A gearmotor drives a climbing robot's toothed belt through this part, at 72 rpm with 0.35 N m rated and 0.6 N m at the peak. The datum is the middle of the belt, on the shaft's axis. The belt is 16 mm wide with a 5 mm T5 pitch, needs 20 teeth, and its outer face runs on the glass at radius 19 mm. The 6 mm shaft comes from one side and ends 6.5 mm past the middle; its flat lies 2.5 mm from the axis and starts 9.1 mm before the middle. The gearbox's bearings mustn't be hammered when the part goes on. The belt is fitted from the far side, and a loose ring then closes that end, 8.3 mm from the middle. The ring's four claws, 5 mm wide and 9.75 mm from the axis, hook in 9.35 mm behind its seat. Beyond it, a fixed collar on the housing's cover, 7 mm across inside and 10 mm outside, ends 9.9 mm from the middle. It keeps the part on the shaft, and mustn't rub in normal running. 40,000 a year.

Teeth, hub and one flange in a single piece call for a moulding, and acetal runs well against a belt. The toothed rim is 16.6 mm wide, so the belt has 0.6 mm of side play. The fixed flange has a radius of 17.5 mm, which keeps it 1.5 mm off the glass.

The D-shaped bore is 0.02 mm tight across the flat and about 0.2 mm clear at the sides. It goes on with little force, which spares the gearbox. The hub ends 9.5 mm from the middle, 0.4 mm short of the cover's collar, which stops the part if it creeps outward. The flat engages over 15.6 mm. With the pressure rising toward one edge of the flat, 1.66 mm from its middle, 0.35 N m gives 3 x 350 / (1.66² x 15.6) = 24 MPa, and the peak 42.

A 2 mm web joins hub and rim. Four windows in it let the ring's claws through to hook behind.

The part in FreeCAD (millimetres):

```python
"""Drive pulley. The gearmotor's shaft alone carries it, pressed on to the end of its flat. The flat bears 24 MPa at the rated torque, and 42 at the peak."""

import math
import FreeCAD as App
import Part
from FreeCAD import Vector

WALL, DRAFT, RIB_DRAFT = 2, 1, 0.6
LEAD_IN = 0.4  # chamfer at the mouth of the shaft's bore
TEETH = 20
PULLEY_R = 15.5
GROOVE = (3.2, 1.9, 1.5)
PULLEY_W, FLANGE_R, FLANGE_T, RIM_R, HUB_END = 16.6, 17.5, 1, 12, 9.5
CLAW_R = 9.7
CLAW_W = 5
CASE_W = 12.5
FOOT_OUT = 1
SHAFT_D = 6
SHAFT_L = 20
SHAFT_FLAT = 2.5
SHAFT_GRIP, SHAFT_RELIEF = 0.02, 0.2  # the pulley's bore is tight only across the flat and clear at both sides, so that it goes on without harm to the gearbox's bearings
MOTOR_FACE = -CASE_W - FOOT_OUT

Z = Vector(0, 0, 1)


def rise(run, angle):
    return run * math.tan(math.radians(angle))


def polygon(points):
    return Part.Face(Part.makePolygon(points + points[:1]))


def flatted(d, flat, z0, z1, more=0):
    """A round bar with one flat on its +Y side, more across."""
    bar = Part.makeCylinder((d + more) / 2, z1 - z0, Vector(0, 0, z0))
    return bar.cut(Part.makeBox(2 * d, d, z1 - z0 + 2, Vector(-d, flat + more / 2, z0 - 1)))


def peg(d, z0, z1, draft=DRAFT):
    """A round boss from its root at z0 to its tip at z1, d across at the tip."""
    height = abs(z1 - z0)
    base, way = Vector(0, 0, z0), Vector(0, 0, 1 if z1 > z0 else -1)
    if draft:
        return Part.makeCone(d / 2 + rise(height, draft), d / 2, height, base, way)
    return Part.makeCylinder(d / 2, height, base, way)


def mouth(d, z, way):
    """The lead-in of a hole that opens at z and runs that way along Z."""
    return peg(d - 0.1, z, z + way * LEAD_IN, 45)


def notch(size, z0, height, draft):
    """A groove whose root lies on Y = PULLEY_R and whose tip points along -Y. It widens upwards by the draft, round its inner corners."""
    root, tip, depth = size
    more = (root - tip) / 2 / depth
    spread = rise(height, draft)
    slope = math.degrees(math.atan(more))

    outer = Vector(root / 2 + more / 2, PULLEY_R + 0.5, z0)
    inner = Vector(tip / 2, PULLEY_R - depth, z0)
    outer_left = Vector(-outer.x, outer.y, z0)
    inner_left = Vector(-inner.x, inner.y, z0)
    core = polygon([outer_left, outer, inner, inner_left]).extrude(Z * height)

    def wedge(start, end, angle):
        top = start + Z * height
        normal = Vector(math.cos(math.radians(angle)), math.sin(math.radians(angle)), 0)
        return polygon([start, top, top + normal * spread]).extrude(end - start)

    def corner(point, angle):
        cone = Part.makeCone(0, spread, height, point, Z, 90 - slope)
        return cone.rotated(point, Z, angle)

    return core.multiFuse([
        wedge(outer_left, inner_left, 180 + slope),
        corner(inner_left, 180 + slope),
        wedge(inner_left, inner, -90),
        corner(inner, -90),
        wedge(inner, outer, -slope),
    ])


def wheel(hub):
    """Toothed rim, web and hub, with a flange on the inner side and windows for the claws of the other."""
    half = PULLEY_W / 2
    body = Part.makeCone(PULLEY_R + rise(half, RIB_DRAFT), PULLEY_R - rise(half, RIB_DRAFT), PULLEY_W, Vector(0, 0, -half))
    groove = notch(GROOVE, -half, PULLEY_W, RIB_DRAFT)
    body = body.cut([groove.rotated(Vector(0, 0, 0), Z, 360 * k / TEETH) for k in range(TEETH)])
    body = body.fuse(peg(2 * FLANGE_R, -half, -half - FLANGE_T, 0))
    for way in (-1, 1):
        body = body.cut(peg(2 * RIM_R, way * HUB_END, way * WALL / 2))
        body = body.fuse(peg(hub, way * WALL / 2, way * HUB_END))
    window = Part.makeBox(2, CLAW_W + 0.2, WALL, Vector(CLAW_R, -(CLAW_W + 0.2) / 2, -WALL / 2))
    return body.cut([window.rotated(Vector(0, 0, 0), Z, 90 * k) for k in range(4)])


p = wheel(SHAFT_D + 4.4)
shaft = flatted(SHAFT_D + 2 * SHAFT_RELIEF, SHAFT_FLAT - SHAFT_RELIEF, -HUB_END, HUB_END, -SHAFT_GRIP)
p = p.cut(shaft.translated(Vector(0, SHAFT_RELIEF, 0)))
p = p.cut(mouth(SHAFT_D + 0.2, -HUB_END, 1))
p = p.cut(peg(SHAFT_D + 4 * SHAFT_RELIEF, HUB_END, MOTOR_FACE + SHAFT_L))

result = p.removeSplitter()
Part.show(result)
```
